A strap moves with a disconnector's shaft, outside the box of its circuit breaker. It decides when two slides may come out of the box. Positions are (y, z) from a fixed 8 mm guide stud, y to the rear.
- Shaft axis at (241, 70). A 42 mm crank stands at 141° with the disconnector closed and at 257° when open.
- A 12 mm rod from the crank's pin carries the strap. It ends 162 from that pin and points at the stud.
- Plunger: 12 mm, at (0, −14). Feeler: 6 mm, at (−16, 1).
- Both must pass within 2° of either end, and 1° beyond; both must be barred in between.
- The strap runs in a gap of 5.6 mm on the stud.
- With the plunger out, a hard pull on the shaft's lever gives 2,500 N along the strap.
- Outdoors; 1,500 a year.

Everything here is a matter of outline, so the strap is a laser-cut plate: S235, 5 mm thick, with 0.3 mm to each side of its gap. It is 30 mm wide and zinc-plated once the rod is welded into a 12 mm slot in its end.

A slot 8.2 mm wide slides on the stud. The crank passes its dead centre, so the strap moves away from the shaft by about 21 mm and comes back by 24. At both ends of travel the plunger therefore faces nearly the same place, and one notch in the strap's edge can serve both.

The feeler faces two places 7 mm apart. Their openings run together and break out at the strap's end. In between, the strap's metal bars both slides.

With the disconnector closed, the notch leaves 0.5 mm round the plunger. At 2° from open the plunger sits 1.2 mm nearer the strap's edge: a round notch cut for the closed end alone would overlap it by 0.16 mm, at the corner of its mouth toward the rod. The flank on that side therefore lies 0.35 mm nearer the rod than the closed end needs, and both flanks run straight out to the strap's edge, which leaves 0.5 mm there too. In return, the strap bars the plunger only from about 3.3° off the closed end, instead of 2.8°; it still bars the feeler from 2.8°.

On the rod's side of the notch, the strip beside the slot is 10.9 x 5 mm: 2,500 N gives about 46 MPa in direct load. With the straight flank, the plunger presses up to 4.3 mm off the strip's middle. If the strip bears that alone, bending adds up to 110 MPa: about 156 MPa in all, against a yield point of 235.

The part in build123d (millimetres):

```python
"""Interlock strap. Its window faces the feeler, and its notch the plunger, only while the blades are home or fully open; in between it bars both.
The strap is drawn along x from the crank's pin, at the origin, toward the guide stud; its y, the notch's side, points down once it is fitted.
The (y, z) places below count from the box's own zero, from which the stud lies at (9, 72)."""

from math import acos, atan2, cos, degrees, dist, hypot, radians, sin
from build123d import *

CUT = Mode.SUBTRACT


def polar(r, angle, at=(0, 0)):
    return (at[0] + r * cos(radians(angle)), at[1] + r * sin(radians(angle)))


def bearing(a, b):
    return degrees(atan2(b[1] - a[1], b[0] - a[0]))


def turn(p, angle, at=(0, 0)):
    """The point p of a frame that stands at `at`, turned by angle."""
    return polar(hypot(*p), bearing((0, 0), p) + angle, at)


def less(a, b):
    return (a[0] - b[0], a[1] - b[1])


GUIDE_AT = (9, 72)
GUIDE_STUD_D = 8
PLUNGER_D = 12
PLUNGER_DROP = 14
PLUNGER_AT = (GUIDE_AT[0], GUIDE_AT[1] - PLUNGER_DROP)
FEELER_AT = (-7, 73)
FEELER_D = 6
SHAFT = (250, 142)
SHAFT_TURN = 116
LOCK_CRANK = 42
LOCK_ANGLE = 141
LOCK_WINDOW = (-1, 2)  # the breaker can close while the shaft is within these degrees of a stop; at 2 the jaws still have two thirds of their overlap
LOCK_PIN = polar(LOCK_CRANK, LOCK_ANGLE, SHAFT)
LOCK_L = dist(LOCK_PIN, GUIDE_AT)
LOCK_ROD_D = 12
LOCK_STRAP_FROM = 146
LOCK_STRAP_OVER = 21
LOCK_STRAP_W = 30
LOCK_STRAP_T = 5


def outline(points, mode=Mode.ADD):
    """A polygon in the open sketch; a third number rounds that corner."""
    with BuildSketch() as shape:
        Polygon(*[p[:2] for p in points], align=None)
        for radius in {p[2] for p in points if len(p) > 2}:
            fillet([v for v in shape.vertices() if any(p[2:] == (radius,) and dist(p[:2], (v.X, v.Y)) < 1e-5 for p in points)], radius)
    add(shape.sketch, mode=mode)


def arm(a, ra, b, rb, mode=Mode.ADD):
    """Two round ends and the straight flanks between them, in the open sketch."""
    way, flank = bearing(a, b), degrees(acos((ra - rb) / dist(a, b)))
    with BuildSketch() as shape:
        with BuildLine():
            ThreePointArc(polar(ra, way + flank, a), polar(ra, way + 180, a), polar(ra, way - flank, a))
            Line(polar(ra, way - flank, a), polar(rb, way - flank, b))
            ThreePointArc(polar(rb, way - flank, b), polar(rb, way, b), polar(rb, way + flank, b))
            Line(polar(rb, way + flank, b), polar(ra, way + flank, a))
        make_face()
    add(shape.sketch, mode=mode)


def on_strap(p, shaft_turn):
    """Where a point of the box's end lies on the interlock strap, with the disconnector's shaft turned so far."""
    pin = polar(LOCK_CRANK, LOCK_ANGLE + shaft_turn, SHAFT)
    return turn(less(p, pin), -bearing(pin, GUIDE_AT))


w, nearest, end, (past, short) = LOCK_STRAP_W / 2, dist(SHAFT, GUIDE_AT) - LOCK_CRANK, LOCK_L + LOCK_STRAP_OVER, LOCK_WINDOW
slot, notch, window = GUIDE_STUD_D / 2 + 0.1, PLUNGER_D / 2 + 0.5, FEELER_D / 2 + 0.5
with BuildPart() as strap:
    with BuildSketch():
        outline([(LOCK_STRAP_FROM, -w, 8), (end, -w, 5), (end, w, 6), (LOCK_STRAP_FROM, w, 8)])
        with Locations((LOCK_STRAP_FROM, 0)):
            Rectangle(32, LOCK_ROD_D, mode=CUT)
        arm((nearest - 14, 0), slot, on_strap(GUIDE_AT, SHAFT_TURN - 2 * past), slot, CUT)
        # the crank passes its dead centre, so one notch serves both ends: the open one sets its flank toward the rod, and the closed one its floor and far flank
        near, (far, y) = on_strap(PLUNGER_AT, SHAFT_TURN - short)[0], on_strap(PLUNGER_AT, past)
        outline([(near - notch, 2 * w), (near - notch, y - notch, notch), (far + notch, y - notch, notch), (far + notch, 2 * w)], CUT)
        for a, b in (LOCK_WINDOW, (SHAFT_TURN - short, SHAFT_TURN - past)):
            arm(on_strap(FEELER_AT, a), window, on_strap(FEELER_AT, b), window, CUT)
    extrude(amount=LOCK_STRAP_T / 2, both=True)

result = strap.part
```
